We need a joint between a servomotor and a long drive shaft in a robot's forearm. All distances run forward from the motor's mounting face.

The motor's shaft is 25 mm and ends at 58; its key, 8 wide and 3 proud, runs from 15 to 55. The drive shaft, 24.96 in diameter, starts at 60, with the same width of key from 63.5 to 88.5. The motor's spigot ends at 4. A tube of 40 outside diameter starts at 94. Around all this turns a gear with a bore of 51, which narrows to 40 at 93, at a different speed.

The joint carries 50 N m at peak and 3,000 rpm, reversing. It must stay on the drive shaft when the motor is pulled off backwards. Yearly volume is 300.

There is room for a plain sleeve and for little else. I turn it from C45 bar, 44 outside, which leaves 3.5 mm all round inside the turning gear. The 25 bore and one 8 mm keyway run right through, so a single broaching pass serves both shafts and keeps their keys in line.

The torque puts 50 / 0.0125 = 4 kN on each key, about 80 MPa on the straight flank of the shorter one. Over the keyway 6 mm of wall remains.

One M6 set screw, at 76, presses on the drive shaft's key. The motor's end has none, so the motor slides off and the sleeve stays.

The sleeve is 86 long, from 4 to 90. At 4 it stands level with the motor's spigot, with no nominal gap. It therefore has to be set about 1 mm forward when it is fitted, which the 3 mm before the gear's narrow bore allows.

The model, in CadQuery:

```python
"""A6 coupling."""

import cadquery as cq

LEAD = 0.5  # lead-in chamfer
HUB_KEYWAY = 3.3
KEY = 8
SHAFT = 25
SET_M = 6
A6_SET = 76
START, END, HUB = 4, 90, 44

hub = (
    cq.Workplane("XY", origin=(0, 0, START))
    .circle(HUB / 2)
    .circle(SHAFT / 2)
    .extrude(END - START)
    .faces("<Z or >Z")
    .edges()
    .chamfer(LEAD)
)

set_screw_hole = cq.Workplane("YZ", origin=(0, 0, A6_SET)).circle(SET_M / 2).extrude(HUB / 2 + 1)

hub_keyway = cq.Workplane("XY", origin=(0, 0, START - 1)).box(
    SHAFT / 2 + HUB_KEYWAY, KEY, END - START + 2, centered=(False, True, False)
)

result = hub.cut(set_screw_hole).cut(hub_keyway)
```
